Each wheel of a pool robot turns on a fixed 10 mm stainless axle at about 22 rpm, under water and without grease. The wheel's plastic hub is 22 mm long. Its bore is 13 mm at both ends and narrows by 0.6 degrees a side toward the middle. We need the bearing that goes into each end of that bore and also takes the side thrust. At each end a fixed face stands 1.3 mm off the hub. A front wheel also drives a brush by a gear; if that jams, one bearing sees up to 310 N across the axle. Fine sand will get in, so the fit shouldn't be close. With two in each of four wheels, that makes 160,000 a year.

Slow, wet and ungreased running suits plain acetal, which slides well on stainless steel and hardly swells in water. Moulding gives the flange and the fits in one shot.

The bush reaches 8 mm into the hub. At 310 N the pressure is 310 / (10.3 x 8) = 3.8 MPa, which acetal stands in a short stall.

Its outside follows the hub's taper and is about 0.08 mm larger in diameter, so it presses in evenly along its length. A chamfer at the tip starts it. The bore is 10.3 mm; if the press closes it by the full 0.08 mm, over 0.2 mm of play is left for water and fine sand.

The flange is 17 mm across and 1 mm thick. It takes the side thrust and leaves 0.3 mm to the fixed face at each end.

CAD program (CadQuery, mm):

```python
"""Wheel bush."""

import math
import cadquery as cq

LEAST_DRAFT = 0.6
HUB_BORE = 13
AXLE_D = 10
BUSH_FLANGE = 17
BUSH_L = 8


def tan(degrees):
    return math.tan(math.radians(degrees))


bore_d = AXLE_D + 0.3
seat_d = HUB_BORE
flange_d = BUSH_FLANGE

bore, seat = bore_d / 2, seat_d / 2 + 0.04
bush = (
    cq.Workplane("XZ")
    .polyline([
        (bore + 0.4, -1),
        (flange_d / 2, -1),
        (flange_d / 2, 0),
        (seat, 0),
        (seat - (BUSH_L - 0.5) * tan(LEAST_DRAFT), BUSH_L - 0.5),
        (seat - 0.5, BUSH_L),
        (bore + 0.3, BUSH_L),
        (bore, BUSH_L - 0.5),
        (bore, -0.6),
    ])
    .close()
    .revolve(360, (0, 0, 0), (0, 1, 0))
)

result = bush
```
